This is the root of a robot's left thumb: it swings in the palm through 70 degrees and carries the thumb's first joint. We need 100 a year.

Datum: a point on the swing axis, z toward the wrist, −x out of the palm.
- Palm: a ball bearing, 10 bore × 19 × 7, lies from z 4.5 to 11.5. Below it the socket is round, 15.2 mm in radius about the swing axis.
- Servo: a hexagon 6 across flats reaches down the axis from z 11.5 to 5.5, and must pull out freely.
- Thumb: its pivot is at (−27, 0, −39), along y, on a 2 × 14 mm pin. From there it swings 10 degrees toward +y and 60 toward −y. The straight thumb points down and 25 degrees outward. Its tongue is 7.6 wide and 5.5 in radius, with a return spring of 6.9 outside diameter and 10 mm legs.
- Two 0.6 mm tendons come from the palm on the +y side, level with the datum, and pass the pivot 4.4 mm on its finger side, at up to 140 N each.

The thumb's tip presses with about 10 N.

The piece joins a journal, a ball and a tilted fork, with a tendon tunnel through the middle. No simple mould opens on that, so it is printed in PA12.

The ball has 14.5 mm radius, 0.7 clear of its socket all round, and is cut flat under the bearing. A 9.7 mm journal, 7 long, stands in the 10 mm bore. The 0.15 mm all round is for epoxy, which takes up the scatter of a printed surface. Inside the journal is a hexagon socket 6.1 across, so the servo only turns the thumb and slides out when the hand is opened. Printing alone does not ensure that: the socket has 0.05 mm a side, and a scatter of 0.15 can leave it 0.1 a side too tight. So each socket is eased after printing until a 6 mm hexagon key slides in and out freely.

A cone runs from the ball to the fork and stiffens the 47 mm reach to the pivot. The fork's slot is 8.2 wide for the 7.6 mm tongue, with 3.4 mm cheeks for the pin, and a groove for the spring's leg.

Both tendons share a 3 mm tunnel to the swing axis. They cross the axis 3.5 mm below the datum, so swinging the thumb changes their length by only about 1 mm. They also turn there through up to about 90 degrees. Over a sharp printed edge, at 140 N each, they would cut into the PA12 and fray. A 4 mm round in the PA12 alone would not do: 140 N on 4 × 0.6 mm is 58 MPa, and printed PA12 breaks at about 48.

So they run over a polished brass saddle in a pocket at the tunnel's mouth. It is the +y half of a turned ring, 12 mm across and 4 high, with a 2.4 mm hole whose upper edge is rounded to 4 mm. The hole is 0.3 a side smaller than the tunnel, which keeps the tendons off the printed edge below. As the thumb swings, they come in anywhere from 10 degrees on the −x side of +y to 60 on its +x side. The ring lies square to the tunnel, so they meet the same round all the way. Its −x end is cut off 1.6 mm from the middle, just past their last place.

The floor of the slot where they come in is square to the tunnel too, and falls away toward +x. The saddle slides in along it, with 0.4 mm to spare under the slot's roof, and drops into the pocket flush. It is bedded in epoxy, with 0.15 mm all round like the bearing. The tendons push it toward +y with 280 N, which the pocket's wall takes on 7.6 × 4 mm, at 9 MPa.

CAD program (CadQuery, mm):

```python
"""Thumb base. Its journal runs in a bearing in the palm; the servo only turns it, by a hexagon that slides out when the hand is opened."""

from math import atan2, cos, pi, sin
import cadquery as cq

LEAD_IN = 0.3
FAR = 900  # a cut that runs out of the piece
FINGER_W = 15
FINGER_T = 14
TONGUE = 7.6
FINGER_PIN = 2
TENDON_X = -4.4
SPRING_D, SPRING_WIRE, SPRING_LEG, SPRING_SLOT = 6.4, 0.5, 10, 2  # the slot: half its width
THUMB_BEARING, THUMB_SEAT, THUMB_HUB = (10, 19, 7), (23, 4.5), (6, 6)  # bore, diameter, width; boss and its height over the ball's middle; the servo's hexagon and its length
THUMB_BED = 0.3  # on the diameters: the bearing is bedded in epoxy, which takes up the scatter of its sintered seats
THUMB_BALL = 14.5
THUMB_ROOT = (-27, 0, -39)
THUMB_TILT = 25
THUMB_SADDLE = (12, 4, 1.6, -3.5)  # half a brass ring under the tendons: diameter, height, reach past its middle toward the thumb; z of its mouth on the swing axis


def point(place, at=(0, 0, 0)):
    return cq.Vector(*(place * cq.Location(at)).toTuple()[0])


def knuckle(top):
    """The fork for a phalanx, about its pivot and up to top: the solid, and what is cut from it. Its square back is the stop."""
    r = FINGER_T / 2
    touch = 2 * atan2(-r - 0.2, r)  # where the heel's flat leaves the round
    outline = (
        cq.Workplane("XZ")
        .moveTo(r, top)
        .lineTo(-r, top)
        .lineTo(-r, 0)
        .tangentArcPoint((r * cos(touch), r * sin(touch)), relative=False)
        .lineTo(r, -r - 0.2)
        .close()
        .extrude(FINGER_W, both=True)
    )
    fork = (
        cq.Workplane("XY", origin=(0, 0, -r - 1))
        .rect(FINGER_T, FINGER_W)
        .extrude(top + r + 1)
        .edges("|Z and <X").fillet(2.5)
        .edges("|Z and >X").fillet(5.5)
        .intersect(outline)
    )

    slot, leg = TONGUE / 2 + 0.3, (SPRING_D + SPRING_WIRE) / 2
    tongue = (
        cq.Workplane()
        .box(FINGER_T + r - 1.2, 2 * slot, FINGER_T + 6, centered=(False, True, False))
        .translate((-FINGER_T, 0, -FINGER_T))
    )
    spring = (
        cq.Workplane()
        .box(leg + 1, 2 * SPRING_SLOT, SPRING_LEG + 0.5, centered=(False, True, False))
        .translate((-1, 0, 0))
    )
    pin = cq.Workplane("XZ").circle(FINGER_PIN / 2).extrude(FINGER_W / 2 + 1, both=True)
    return fork, tongue.union(spring).union(pin)


def thumb_root():
    """The thumb's first pivot, seen from the swing axis at the middle of its ball."""
    return (
        cq.Location(THUMB_ROOT)
        * cq.Location((0, 0, 0), (0, 1, 0), THUMB_TILT)
        * cq.Location((0, 0, 0), (0, 0, 1), 180)
    )


def at_root(part):
    return cq.Workplane(obj=part.val().moved(thumb_root()))


(fork, slot), (bore, _, wide), low = knuckle(14), THUMB_BEARING, THUMB_SEAT[1]
exit_at = point(thumb_root(), (TENDON_X, 0, 5))
across, high, past, mouth_z = THUMB_SADDLE
mouth, play = cq.Vector(0, 0, mouth_z), THUMB_BED / 2
down = (exit_at - mouth).normalized()
saddle = cq.Plane(origin=mouth, xDir=cq.Vector(0, 1, 0), normal=down)

pocket = (
    cq.Workplane(saddle)
    .workplane(offset=-1)
    .circle((across + THUMB_BED) / 2)
    .extrude(high + 1)
    .intersect(
        cq.Workplane(saddle)
        .workplane(offset=-2)
        .moveTo(-play, -past - play)
        .rect(across + play, across + past + play, centered=False)
        .extrude(high + 3)
    )
)
# its floor is square to the tunnel: the saddle slides in along it
entry = (
    cq.Workplane("XY", origin=(0, 0, -20))
    .polyline([(-4, -4), (20, -4), (20, 20), (-8, 20)])
    .close()
    .extrude(21.2)
    .intersect(cq.Workplane(saddle).rect(FAR, FAR).extrude(-FAR))
)
tunnel = (
    cq.Workplane(saddle)
    .workplane(offset=-1)
    .circle(3 / 2)
    .extrude((exit_at - mouth).Length + 2)
)

end = point(thumb_root(), (0, 0, 8))
cone = cq.Workplane(
    obj=cq.Solid.makeCone(THUMB_BALL - 0.5, 10.3, end.Length, cq.Vector(0, 0, 0), end)
).cut(at_root(cq.Workplane("XY", origin=(0, 0, -30)).rect(60, 60).extrude(38.5)))

journal = (
    cq.Workplane("XY", origin=(0, 0, low))
    .circle((bore - THUMB_BED) / 2)
    .extrude(wide)
    .faces(">Z")
    .chamfer(LEAD_IN)
)
# eased after printing to a 6 mm hexagon key
hexagon = (
    cq.Workplane("XY", origin=(0, 0, low + wide - THUMB_HUB[1] - 0.3))
    .polygon(6, (THUMB_HUB[0] + 0.1) / cos(pi / 6))
    .extrude(FAR)
)

base = (
    cq.Workplane("XZ")
    .sphere(THUMB_BALL)
    .union(cone)
    .union(at_root(fork))
    .cut(cq.Workplane("XY", origin=(0, 0, low - 0.4)).rect(FAR, FAR).extrude(FAR))
    .cut(at_root(slot))
    .union(cq.Workplane("XY", origin=(0, 0, low)).circle((bore + 2.5) / 2).extrude(-1))
    .union(journal)
    .cut(hexagon)
    .cut(tunnel)  # the tendons cross the swing axis on the saddle
    .cut(pocket)
    .cut(entry)
)

result = base
```
